Gas pressure tries to lift a sensor board off its O-ring, and this part holds it down. The pressure acts on a circle 26 mm across: 8 bar in service, 12 bar for a minute at proof. The board is 1.6 mm thick and 31 mm wide, and must be backed over the whole circle, or it will bow and leak.

Measure from the circle's centre, on the board's upper face. The metal body below has M3 threads, 8 mm deep, at (-11.5, ±11.5) and (13.5, ±9.5), and the board has matching holes. Stay between x = -16.5 and x = 18, because posts stand on one side and the board's plug and vias on the other. Width may reach ±16.5. Another board hangs 13.4 mm above, and a cable passes between. Indoors, dry, 2,000 a year.

The load is 531 mm² x 0.8 MPa = 425 N, and 637 N at proof. A flat plate can back the whole circle, so I use one 33 x 31 mm, which reaches past the circle on every side.

Thickness follows from bending between the screw pairs, 25 mm apart. The circle is widest at the middle, and each half of the load centres 5.5 mm from there, so at proof the moment is 637 / 2 x (12.5 - 5.5) = 2,230 N mm. A section 31 mm wide and 2.5 mm thick has a modulus of 32 mm³, which gives about 70 MPa, well inside what stainless 304 bears. At 8 bar the plate bows by about 0.01 mm, little against an O-ring's squeeze.

Four 3.4 mm holes take M3 x 10 screws, which reach 5.9 mm into the body. Their two unlike spacings let the plate fit one way round only. Being flat and of one thickness, it is laser cut and tumbled. The corners are rounded to 2 mm.

The model, in build123d:

```python
"""Sensor clamp. Backs the sensor board over the whole seal, against 425 N at 8 bar."""

from build123d import *

M3_CLEAR = 3.4
CLAMP_FROM = -15.5
CLAMP_TO = 17.5
CLAMP_T = 2.5
CLAMP_R = 2
CLAMP_HOLES = [(x, side * y) for x, y in ((-11.5, 11.5), (13.5, 9.5)) for side in (-1, 1)]  # unlike pairs: it fits one way round only
BOARD_W = 31

with BuildPart() as clamp:
    with BuildSketch(), Locations((CLAMP_FROM, 0)):
        RectangleRounded(CLAMP_TO - CLAMP_FROM, BOARD_W, CLAMP_R, align=(Align.MIN, Align.CENTER))
    extrude(amount=CLAMP_T)
    with Locations(*CLAMP_HOLES):
        Hole(M3_CLEAR / 2)

result = clamp.part
```
